Cut branches fall past the saw head of a tree-climbing robot. Its oil tank stands beside the saw and needs a guard, which must also keep the tank from lifting. x runs outward from the tree, y across the head; z = 0 is the top of the saw's cover.

- Cover: flat top from x = 266, y = −34.5 to 34.5. M4 screws at (296, 10), (346, 10) and (321, 22).
- Tank: 54 (x) by 46 (y), centred at (208, 67), top at z = 0. Its filler cap, 24 mm across, stands up at (208, 64) and must stay in reach.
- Saw: keep x = 190 to 212, y = −36 to 36 free.
- Tree with its stubs, at the closest: a circle of 133 mm radius round (58, −20).
- Rain, and knocks from 40 mm branches.
- 20 a year.

One sheet can lie on the cover and reach over the tank, since both tops are level. I cut it from 1.5 mm 5052-H32, which folds without cracking, and fold one edge.

Three 4.5 mm holes fix it to the cover. From there it reaches about 150 mm inward, to x = 147, and rests on the tank's top, which holds the tank down. A 26 mm hole lets the filler cap through.

The long overhang would be limp as a flat sheet. A lip 93 mm long and 42 mm deep turns down at y = 93, past the tank's side, and stiffens the free edge that far. From x = 240 to the cover at x = 266 the sheet stays flat, so the overhang can still flex at its root.

The lip and the edge beside it run on to x = 240, 5 mm past the tank, and only there, at (240, 88), does the edge slant away. With a slant from (212, 88), the tank's outer corner, which is rounded to 8 mm, would stick out about 8 mm past it, open to falling branches.

The inner edge runs slantwise from (147, 88) to (188, 40). This keeps it about 5 mm clear of the stubs on the thickest tree, and just covers the tank's inner corner, which would stick out nearly 2 mm past an edge from (147, 86) to (192, 40). The sheet stays at least 2 mm from the saw's strip. A heavy branch may still dent the sheet; it is the piece meant to be changed.

The model, in build123d:

```python
"""Shield. Upside down: its top lies on z = 0; x is the brief's, and y runs the other way."""

from build123d import *

CLEAR = {3: 3.4, 4: 4.5, 5: 5.5, 6: 6.6}
BRUSHED_EDGE = 0.2  # on thin sheet, which is too limp to tumble
SAW_X = 210
SHEET_T = 1.5
SHIELD_SCREWS = ((296, 10), (346, 10), (321, 22))
SHIELD_Y, SHIELD_LIP, SHIELD_H = 93, (147, 240), 42  # shield and tank clear the stubs on a trunk of 250
TANK_AT = (208, 67)
Y = Vector(0, 1, 0)
Z = Vector(0, 0, 1)
DOWN = (Align.CENTER, Align.CENTER, Align.MAX)


def hole(d, depth, lead_in=0):
    Cylinder(d / 2, depth, align=DOWN, mode=Mode.SUBTRACT)
    if lead_in:
        Cone(d / 2, d / 2 + lead_in, lead_in, align=DOWN, mode=Mode.SUBTRACT)


def fold(origin, outward, length, t, r):
    """A right-angled bend that turns a sheet on z = 0 upward; its line runs through origin."""
    along = outward.cross(Z)
    with BuildSketch(Plane(Vector(*origin, t + r) - along * length / 2, x_dir=outward, z_dir=along)) as quarter:
        Circle(r + t)
        Circle(r, mode=Mode.SUBTRACT)
        Rectangle(r + t, r + t, align=(Align.MIN, Align.MAX), mode=Mode.INTERSECT)
    extrude(quarter.sketch, amount=length, dir=along)


def flange(origin, outward, length, t, r, height, corner):
    """A bend with a plain leg, height from the sheet's underside."""
    fold(origin, outward, length, t, r)
    with BuildSketch(Plane(Vector(*origin, t + r) + outward * r, x_dir=Z.cross(outward), z_dir=outward)) as leg:
        Rectangle(length, height - t - r, align=(Align.CENTER, Align.MIN))
        fillet([v for v in leg.vertices() if v.Y > 1], corner)
    extrude(leg.sketch, amount=t, dir=outward)


def cut_edges(sheet, t):
    """Where both skins of a sheet end at its outline and windows."""
    skins = [face for face in sheet.faces() if 2 * face.area > t * sum(edge.length for edge in face.edges())]
    edges = [edge for face in skins for edge in face.edges() if not edge.is_closed]
    return [edge for edge in edges if edges.count(edge) == 1]


t, (a, b) = SHEET_T, SHIELD_LIP
line = 2 * t - SHIELD_Y
with BuildPart() as shield:
    with BuildSketch() as plan:
        Polygon((a, line), (b, line), (b, line + 2), (367, -28), (367, 0), (SAW_X + 16, 0), (SAW_X + 6, -38), (188, -40), (a, line + 2), align=None)
        fillet([v for v in plan.vertices() if v.Y > line + 5], 4)
        with Locations((TANK_AT[0], -TANK_AT[1] + 3)):
            Circle(13, mode=Mode.SUBTRACT)  # the oil tank's filler
    extrude(amount=t)
    flange(((a + b) / 2, line), -Y, b - a, t, t, SHIELD_H, 2)
    with Locations(*[(x, -y, t) for x, y in SHIELD_SCREWS]):
        hole(CLEAR[4], t)
    chamfer(cut_edges(shield, t), BRUSHED_EDGE)

result = shield.part
```
